In a drone's spray head, liquid climbs the wall of a spinning cup and must leave its rim as an even ring of droplets. Design the lid that spreads it. The datum is the cup's flat rim, on its axis.

- The rim is 52 mm inside and 72 mm outside. It has three M2 threads on a 59 mm circle.
- The lid must centre itself in the cup's mouth, since the pair turns at 13,000 rpm.
- 1.25 L/min passes outward between lid and rim.
- A fixed feed tube enters from above and reaches 23 mm from the axis.
- The fixed housing is 8 mm above the rim. Screw heads 2 mm high must fit there too.
- The liquids are pesticides and fertilisers.
- 1,600 a year, light and cheap.

Many small vanes on a light ring call for moulding. I choose acetal, which is stiff, takes up little water and moulds accurately.

The ring is 76 mm outside, so it overhangs the cup's rim by 2 mm, and 49 mm inside, which clears the feed tube by 1.5 mm. It is 3 mm thick and thins to a 1 mm edge.

Underneath stand 24 vanes, 2 mm high. They rest on the rim and split the liquid into narrow streams. Three small bosses of the same height take the M2 screws, so tightening them doesn't bend the ring. Three lugs reach 1.5 mm further down and centre it in the 52 mm mouth.

Vanes, ring and screw heads add up to 7 mm, which leaves 1 mm below the housing. At 13,000 rpm the edge moves at 52 m/s, and the hoop stress is about 1,410 x 52² = 3.8 MPa, little for acetal. The holes are drilled in a jig after moulding.

The part in CadQuery (millimetres):

```python
"""Spray disc. z = 0 is the ring's underside, so the cup's rim lies at z = -2."""

from math import cos, radians, sin
import cadquery as cq

CLEAR = {2: 2.4, 3: 3.4, 4: 4.5, 5: 5.5}
DISC_D = 76
DISC_BORE = 49
DISC_T = 3
DISC_RIM = 1
VANE_H = 2
VANES = 24
DISC_PCD = 59
CONE_D = 72
CONE_MOUTH = 52
DISC_LUG = (5, 1.5)


def polar(r, angle):
    return r * cos(radians(angle)), r * sin(radians(angle))


def ring_of(r, count, start=0):
    return [polar(r, start + 360 * k / count) for k in range(count)]


def turned(points):
    """A half section (radius, height), revolved about Z."""
    return cq.Workplane("XZ").polyline(points).close().revolve(360, (0, 0, 0), (0, 1, 0))


DISC_SCREWS = ring_of(DISC_PCD / 2, 3)


def spray_disc_moulding():
    ring = turned([(DISC_BORE / 2, 0), (DISC_D / 2, 0), (DISC_D / 2 - 0.02, DISC_RIM), (DISC_D / 2 - 2, DISC_T), (DISC_BORE / 2 + 0.1, DISC_T)])
    vanes = (
        cq.Workplane("XY")
        .polarArray((CONE_MOUTH + CONE_D) / 4 + 0.5, 0, 360, VANES)
        .rect((CONE_D - CONE_MOUTH) / 2 - 1, 1.6)
        .extrude(-VANE_H)
    )
    bosses = cq.Workplane("XY").pushPoints(DISC_SCREWS).circle(2.8).extrude(-VANE_H)
    lugs = (
        cq.Workplane("XY")
        .circle(CONE_MOUTH / 2)
        .circle(DISC_BORE / 2)
        .extrude(-VANE_H - DISC_LUG[1])
        .intersect(
            cq.Workplane("XY")
            .polarArray(CONE_MOUTH / 2, 0, 360, len(DISC_SCREWS))
            .rect(DISC_LUG[0], DISC_LUG[0])
            .extrude(-VANE_H - DISC_LUG[1])
        )
    )
    return ring.union(vanes).union(bosses).union(lugs)


result = (
    spray_disc_moulding()
    .copyWorkplane(cq.Workplane("XY", origin=(0, 0, DISC_T)))
    .pushPoints(DISC_SCREWS)
    .hole(CLEAR[2], DISC_T + VANE_H)
)
```
